- Gives a high-voltage post insulator a strong M12 anchorage in a hollow steel beam.
- Beam: tube 50 mm deep with 5 mm walls. Its outer wall has a 24 mm hole for this part.
- The insulator has a flat 60 mm foot that must sit on the beam's outer face. An M12 stud from it reaches 18 mm into this part.
- A cable pulls the insulator sideways with 500 N, 174 mm out from the beam.
- An insulator must be replaceable from outside, with no access to the tube's inside.
- 1,500 are needed each year.

The cable's moment is 500 × 174 = 87 N·m. If the insulator tips on the edge of its 60 mm foot, the stud sees about 2.9 kN. The tube's own wall would hold under three M12 threads, so the thread needs a body behind it.

I turn one from S235 bar, 23.6 mm in diameter and 45 mm long. That length reaches from the outer face to the inside of the far wall, which sets its depth while it is welded. The 1.5 mm chamfer at the outer end makes room for a weld that finishes flush under the insulator's foot.

The M12 thread is 22 mm deep, 4 mm more than the stud uses. It is blind, so nothing is needed behind it and a new insulator simply screws on. Both ends are chamfered alike, so it goes in easily.

CAD program (CadQuery, mm):

```python
"""Post boss. Stands on the beam's far wall and is welded flush into the outer one, so that an insulator is changed from outside. The CLAMP sizes are the beam's."""

from math import radians, tan
import cadquery as cq

CLAMP_D = 50
CLAMP_WALL = 5
POST_BOSS_D = 23.6
POST_BOSS_L = CLAMP_D - CLAMP_WALL
POST_BOSS_THREAD = 22
POST_BOSS_CHAMFER = 1.5
INSERT_MOUTH = 0.3
PITCH = {2.5: 0.45, 4: 0.7, 5: 0.8, 6: 1, 8: 1.25, 10: 1.5, 12: 1.75}
TAP_DRILL, DRILL_POINT = {10: 8.5, 12: 10.2}, 118


def drill_depths(thread, depth):
    """Where the full diameter ends under a blind thread of that depth, and where the drill's point does."""
    full = depth + 2 * PITCH[thread]
    return full, full + TAP_DRILL[thread] / 2 / tan(radians(DRILL_POINT / 2))


def tapped(blank, thread, depth):
    core, major, (full, point) = TAP_DRILL[thread] / 2, thread / 2, drill_depths(thread, depth)
    bore = (
        cq.Workplane("XZ")
        .polyline([(0, 0), (0, -point), (core, -full), (core, -depth), (major, -depth), (major, -INSERT_MOUTH), (major + INSERT_MOUTH, 0)])
        .close()
        .revolve(360, (0, 0), (0, 1))
    )
    return blank.cut(bore)


blank = (
    cq.Workplane("XY")
    .circle(POST_BOSS_D / 2)
    .extrude(-POST_BOSS_L)
    .edges("%CIRCLE")
    .chamfer(POST_BOSS_CHAMFER)
)

result = tapped(blank, 12, POST_BOSS_THREAD)
```
